Left lower-leg strut of a worn load frame, between the knee and a sliding ankle rod. 200 a year; outdoors; as light as possible.

Datum: knee axis, mid-joint; x forward, y outward, z up.

- Knee: fork slot 12.6 mm wide, between ears that reach 18.5 mm behind and below the pin; 10 mm pin along y, with a flat facing rearward, to be held fast. The fork's stop face lies at z 2, ahead of the pin; the knee folds 120°.
- Rod: 18 (x) × 12 mm, edges R4, centred at x 12. Its top moves between z −120 and −240. A 3 mm pin at x 21.3, z −258 limits it.
- Latch lever: 12 mm wide, on a 3 mm pin at x −3, z −254; tooth at z −278; 6 mm spring at z −234. A finger must reach it from behind.
- Ankle parts rise to z −298.
- Calf shell: 64 mm radius about x −4, y −70.5, z −197 to −50; radial M4 screws at (x, z) 17, −78; −7, −125; −7, −178.
- Load: 690 N down, 34 N·m sideways at the knee.

Low mass and many exact interfaces on one strut point to milling from 7075-T6 plate, with a painted finish. At 200 a year it needs no form tool.

The knee end is a 12 mm tongue with a 12 mm radius round the pin. Beside the hole about 27 mm of width remains, so 34 N·m gives 34,000 / (27 × 12² / 6) = 52 MPa. From z −15 down, the hollow leaves the tongue a 2.5 mm web between edges 3 and 4.5 mm wide. Its section modulus there is about 255 mm³, so the stress rises to 34,000 / 255 = 133 MPa; the alloy yields at about 460 MPa, so the tongue holds. An M4 set screw from behind bears on the pin's flat. The tongue's front nose meets the fork metal to metal; a 6 mm pocket in it takes a rubber pad that quiets the blow.

Below, the strut is a channel, sunk from the inner face in six terraces that follow its outer shape. The walls thin to 1.2 to 1.6 mm, and bosses stay for the shell's screws.

The rod runs in a sleeve, 46 mm long and 18.3 × 12.3 mm inside. An open trough guides it further up and flares at its end, to lead the rod back in. The latch sits in a rear pocket, with a scallop for the finger.

CAD program (build123d, mm):

```python
"""Left shank member."""

import math
from collections import namedtuple
from functools import cache
from build123d import *

KNEE_BACK = 12  # the knee lies so far behind the rod, so that the load holds it straight
SEAM_S, SEAM_R, SEAM_DEPTH = 6, 1, 0.3  # the line across the outer face, near the rod's mouth
PIN_D = 10
SET_SCREW = (4, 6)
LEAD = 0.4
PIN_LEAD = 0.3
SLIDE_LEAD = 1
ROD_W = 18
ROD_T = 12
ROD_EDGE_R = 4
ROD_STOP = (9.3, 38)
SLIDE_PLAY = 0.15
LATCH_T = 12
LATCH_PIVOT = (-15, 42)
LATCH_SPRING_S = 62
LATCH_ENDS = (12, 74)
LATCH_FLOOR = -13
LATCH_SEAT = (-23.5, -11.5)
LATCH_POCKET = 6.5
ROD_PIN = (3, 18)
SCALLOP = [(-33, 33), (-22.5, 46), (-22.5, 66), (-33, 80)]
MEMBER_FRONT, MEMBER_EDGE, MEMBER_INSIDE, SLEEVE_REACH = 25, 3, -17, 46
THIGH_ROWS = [(-20, -18.5, 13.5, 3), (10, -18, 13.5, 4), (42, -16, 13.5, 10), (80, -16, 14, 15), (118, -16, 13.5, 17), (156, -15, 12.5, 16), (194, -15, 11, 13), (232, -18, 9.5, 6), (270, -19, 9, 4), (309, -19, 9, 4)]
SHANK_ROWS = [(20, -17.5, 9.5, 3), (-8, -17.5, 9.5, 3), (-36, -16, 10, 5), (-66, -14, 13.5, 12), (-99, -13, 17, 16), (-132, -13, 18.5, 17), (-165, -14, 18, 16), (-198, -17, 15, 11), (-231, -19, 12, 6), (-264, -19, 9.5, 4), (-296, -19, 9, 4)]
KNEE_W = 27
KNEE_TONGUE = 12
KNEE_TONGUE_R = 12
THIGH_INNER = [(-30, -KNEE_W / 2), (218, -KNEE_W / 2), (254, -9), (320, -9)]
SHANK_INNER = [(30, -KNEE_TONGUE / 2), (-34, -KNEE_TONGUE / 2), (-72, -13), (-194, -13), (-218, -9), (-310, -9)]
SHANK_RAMP = [(-34, KNEE_TONGUE / 2), (-106, 21)]  # where the tongue rises into the member
SHANK_POCKETS = [
    (3.5, 22, [(-12.5, -15), (-10.5, -62)]),
    (5.5, 23.4, [(-12.5, -46), (-11.3, -100), (-11.3, -150), (-16, -216)]),
    (8.8, 23.4, [(-5, -54), (-7, -100), (-8, -150), (-14.5, -216)]),
    (11.3, 22.5, [(-1.5, -66), (-3, -100), (-4, -150), (-10.5, -216)]),
    (13.8, 21.5, [(2, -79), (0.5, -100), (-1, -150), (-4, -198)]),
    (16.3, 21.5, [(4, -109), (2.5, -171)]),
]
POCKET_R, CREASE_R, SCREW_BOSS = 4.2, 20, 8
TROUGH_REACH, TROUGH_FLARE = 74, (2, 12)  # beyond the sleeve an open trough guides the rod; its flared end leads the rod back in
KNEE_NOSE = 2
KNEE_PAD_POCKET = (6, 3.5)
KNEE_PAD_X = 20.5
SEAT_RAMP = 12
SHELL_SCREW = (4, 8)
SHELL_TAP = 7.5
Cuff = namedtuple("Cuff", "x y radius edges liner band window strap_angle dial_angle dial_z plate clip_angle screws")
CALF_CUFF = Cuff(-4, -70.5, 64, [(-102, -186, -86), (-60, -192, -74), (-20, -197, -50), (10, -197, -50), (50, -193, -70), (108, -182, -80)],
                 [(-102, -186), (-20, -197), (10, -197), (108, -184)], [(113, -180, -78), (160, -174, -78), (210, -172, -80), (253, -176, -86)], 36, 99, -72, -134, (66, 80), -119, [(-19, -78), (3, -125), (3, -178)])


def sin(angle):
    return math.sin(math.radians(angle))


def cos(angle):
    return math.cos(math.radians(angle))


def tan(angle):
    return math.tan(math.radians(angle))


def frame(origin, x_dir, z_dir):
    return Plane(origin, x_dir, z_dir).location


def point(place, x=0, y=0, z=0):
    return (place * Pos(x, y, z)).position


def both_halves(half):
    return half + [(-y, z) for y, z in reversed(half)]


def rounded(corners, radius):
    with BuildSketch() as sketch:
        with BuildLine():
            FilletPolyline(*corners, radius=radius, close=True)
        make_face()
    face = sketch.sketch.face()
    return face if face.normal_at().Z > 0 else -face


def bore(place, diameter, depth, lead=0):
    """A flat-bottomed hole down -Z from a place, with a lead-in chamfer."""
    r = diameter / 2
    mouth = [(r + lead, 0, 0), (r, 0, -lead)] if lead else [(r, 0, 0)]
    return place * Solid.revolve(Face(Wire.make_polygon([(0, 0, 0), *mouth, (r, 0, -depth), (0, 0, -depth)])), 360, Axis.Z)


def channel(place, section, depth, lead):
    """A round-cornered pocket along +Z from a place, with a lead-in chamfer."""
    wide, high, radius = section
    with BuildPart() as room:
        for z, more in ((0, lead), (lead, 0)):
            with BuildSketch(Plane.XY.offset(z)):
                RectangleRounded(wide + 2 * more, high + 2 * more, radius + more)
        loft()
        with BuildSketch(Plane.XY.offset(lead)):
            RectangleRounded(*section)
        extrude(amount=depth - lead)
    return place * room.part


def rim_leads(radius, width, first=0, last=180):
    """Lead-in chamfers on both edges of a tongue's round end, between two angles from X."""
    corners = [(radius - LEAD - 0.1, width / 2 + 0.1), (radius + 0.1, width / 2 + 0.1), (radius + 0.1, width / 2 - LEAD - 0.1)]
    sections = [Face(Wire.make_polygon([(x, s * y, 0) for x, y in corners])) for s in (1, -1)]
    return [Rot(0, -last, 0) * Solid.revolve(section, last - first, Axis.Y) for section in sections]


def seam(place):
    """A round groove along the Y of a place on a face."""
    return place * Solid.make_cylinder(SEAM_R, 80, Plane((0, -40, SEAM_R - SEAM_DEPTH), z_dir=(0, 1, 0)))


OUT = Rot(-90, 0, 0)
IN = Rot(90, 0, 0)
AFT = Rot(0, -90, 0)
DOWN = Rot(180, 0, 0)
SIDE = Plane.XZ  # sketches in (x, z)
SHANK_MOUTH = Pos(KNEE_BACK, 0, SHANK_ROWS[-1][0])


def on_cuff(cuff, angle, z, out=0):
    """A place on a cuff's shell: X round the limb, Y up, Z outward."""
    radial = Vector(-sin(angle), cos(angle), 0)
    return frame(Vector(cuff.x, cuff.y, z) + radial * (cuff.radius + out), (-cos(angle), -sin(angle), 0), radial)


def turned(section, *rounds):
    """Rounds are (corner, radius)."""
    with BuildPart() as piece:
        with BuildSketch(SIDE) as half:
            Polygon(*section, align=None)
            for corner, radius in rounds:
                fillet(half.vertices().sort_by_distance(corner)[0], radius)
        revolve(axis=Axis.Z)
    return piece.part


def strut(rows):
    """A member's outside, lofted; its inner face is cut afterwards."""
    with BuildPart() as body:
        for z, rear, out, facet in rows:
            corners = [(rear, MEMBER_INSIDE), (MEMBER_FRONT, MEMBER_INSIDE), (MEMBER_FRONT, out - MEMBER_EDGE), (MEMBER_FRONT - MEMBER_EDGE, out), (rear + facet, out), (rear, out - 0.65 * facet)]
            add(Pos(0, 0, z) * rounded(corners, 0.8 * MEMBER_EDGE))
        loft()
    return body.part


def member_blank(rows, inner, cuff, outer=()):
    """The strut between its inner and outer lines, with the seat for the cuff's shell."""
    low, high = min(edge[1] for edge in cuff.edges) - 1, max(edge[2] for edge in cuff.edges) + 1
    with BuildPart() as body:
        add(strut(rows))
        with BuildSketch(Plane.YZ) as inside:
            Polygon(*[(y, z) for z, y in inner], (-30, inner[-1][0]), (-30, inner[0][0]), align=None)
            fillet(inside.vertices().sort_by(Axis.Y)[2:-2], CREASE_R)
        extrude(amount=40, both=True, mode=Mode.SUBTRACT)
        if outer:
            with BuildSketch(Plane.YZ) as outside:
                Polygon(*[(y, z) for z, y in outer], (outer[-1][1], inner[0][0]), (outer[0][1], inner[0][0]), align=None)
                fillet(outside.vertices().sort_by(Axis.Y)[1], CREASE_R)
            extrude(amount=40, both=True, mode=Mode.SUBTRACT)
        r, run = cuff.radius, 10 / tan(SEAT_RAMP)
        with Locations((cuff.x, cuff.y, 0)):
            add(turned([(0, low - run), (r - 10, low - run), (r, low), (r, high), (r - 10, high + run), (0, high + run)]), rotation=(0, 0, -90), mode=Mode.SUBTRACT)
    return body.part


def member_pockets(pockets, mouth, cuff):
    """Outlines of the hollow's terraces and of the rod's trough, each on its floor. A boss for each shell screw stands out from the nearer wall."""
    outlines, half = [], ROD_CHANNEL[0] / 2
    for floor, front, rear in pockets:
        with BuildSketch(SIDE.offset(-floor)) as outline:
            add(rounded([*rear, (front, rear[-1][1]), (front, rear[0][1])], 1))
            for x, _, z in [point(place, z=-SHELL_TAP / 2) for place in shell_screws(cuff)]:
                SlotCenterPoint((x + math.copysign(MEMBER_FRONT, x), z), (x, z), SCREW_BOSS, mode=Mode.SUBTRACT)
            offset(amount=-POCKET_R)
            offset(amount=POCKET_R)
        outlines.append(outline.sketch)
    with BuildSketch(SIDE.offset(-ROD_CHANNEL[1] / 2)) as trough:
        sides = both_halves([(half, SLEEVE_REACH - POCKET_R), (half, TROUGH_REACH), (half + TROUGH_FLARE[0], TROUGH_REACH + TROUGH_FLARE[1])])
        add(rounded([(KNEE_BACK + x, point(mouth, z=s).Z) for x, s in sides], POCKET_R))
    return outlines + [trough.sketch]


def shell_screws(cuff, out=0):
    """Places on the shell, Z toward the limb."""
    return [on_cuff(cuff, angle, z, out) * DOWN for angle, z in cuff.screws]


ROD_CHANNEL = (ROD_W + 2 * SLIDE_PLAY, ROD_T + 2 * SLIDE_PLAY, ROD_EDGE_R + SLIDE_PLAY)
LATCH_ROOM = LATCH_T + 2 * SLIDE_PLAY


def latch_pockets():
    """Outlines of the latch's two pockets, each on its floor: for the tail, and for the tooth."""
    outlines = []
    for floor, end in ((LATCH_FLOOR, LATCH_ENDS[1] + 3.5), (-5, LATCH_PIVOT[1] + 10)):
        nose = LATCH_ENDS[0] - 2.5
        with BuildSketch(Plane((floor, 0, (nose + end) / 2), x_dir=(0, 0, 1), z_dir=(-1, 0, 0))) as outline:
            RectangleRounded(end - nose, LATCH_ROOM, 3.2)
        outlines.append(outline.sketch)
    return outlines


def scallop():
    """The finger's way to the latch."""
    return Solid.extrude(SIDE.offset(30) * rounded([*SCALLOP, (-45, 52)], 5), (0, 60, 0))


@cache
def rod_housing():
    """What the rod, its latch and the spring take out of a member."""
    with BuildPart() as room:
        add(channel(Location(), ROD_CHANNEL, SLEEVE_REACH, SLIDE_LEAD))
        extrude([outline.face() for outline in latch_pockets()], 30)
        add(bore(Pos(LATCH_FLOOR - 1, 0, LATCH_SPRING_S) * AFT, LATCH_POCKET, LATCH_SEAT[1] - LATCH_FLOOR + 1))
    return room.part


def member_pins(mouth):
    """The mouths of the latch's and the stop's pin holes, on a member's inner face."""
    return [Pos(point(mouth, x, 0, s)) * Pos(0, THIGH_INNER[-1][1], 0) * IN for x, s in (LATCH_PIVOT, ROD_STOP)]


def member_seam(mouth):
    return Pos(point(mouth, -KNEE_BACK, 0, SEAM_S)) * Pos(0, THIGH_ROWS[-1][2], 0) * OUT * Rot(0, 0, 90)


def member_cuts(mouth, cuff):
    """The rod's housing, the seam, and the holes for pins and for the shell's M4 screws."""
    pins = [bore(place, ROD_PIN[0], 25, PIN_LEAD) for place in member_pins(mouth)]
    return [mouth * rod_housing(), seam(member_seam(mouth)), *pins, *[bore(place * Pos(0, 0, 1), SHELL_SCREW[0], SHELL_TAP + 1) for place in shell_screws(cuff)]]


KNEE_PAD_AT, KNEE_SET_SCREW = Pos(KNEE_PAD_X, 0, KNEE_NOSE), Pos(-KNEE_TONGUE_R, 0, 0) * AFT


@cache
def shank_blank():
    with BuildPart() as member:
        add(member_blank(SHANK_ROWS, SHANK_INNER, CALF_CUFF, SHANK_RAMP))
        with BuildSketch(SIDE) as end:
            Polygon((-30, -22), (-KNEE_TONGUE_R, -4), (-KNEE_TONGUE_R, 0), (0, 0), (0, KNEE_NOSE), (40, KNEE_NOSE), (40, 30), (-30, 30), align=None)
            Circle(KNEE_TONGUE_R, mode=Mode.SUBTRACT)
            fillet([end.vertices().sort_by_distance(corner)[0] for corner in ((KNEE_TONGUE_R, KNEE_NOSE), (-KNEE_TONGUE_R, -4))], POCKET_R)
        extrude(amount=30, both=True, mode=Mode.SUBTRACT)
        add(SHANK_MOUTH * scallop(), mode=Mode.SUBTRACT)
    return member.part


@cache
def make_left_shank_member():
    with BuildPart() as member:
        add(shank_blank())
        for outline in member_pockets(SHANK_POCKETS, SHANK_MOUTH, CALF_CUFF):
            extrude(outline, 60, mode=Mode.SUBTRACT)
        add(member_cuts(SHANK_MOUTH, CALF_CUFF), mode=Mode.SUBTRACT)
        add([bore(Pos(0, -KNEE_TONGUE / 2, 0) * IN, PIN_D, KNEE_TONGUE, LEAD), bore(KNEE_PAD_AT, *KNEE_PAD_POCKET), *rim_leads(KNEE_TONGUE_R, KNEE_TONGUE, 35, 145)], mode=Mode.SUBTRACT)
        add(bore(KNEE_SET_SCREW, SET_SCREW[0], KNEE_TONGUE_R), mode=Mode.SUBTRACT)  # M4
    return member.part


result = make_left_shank_member()
```
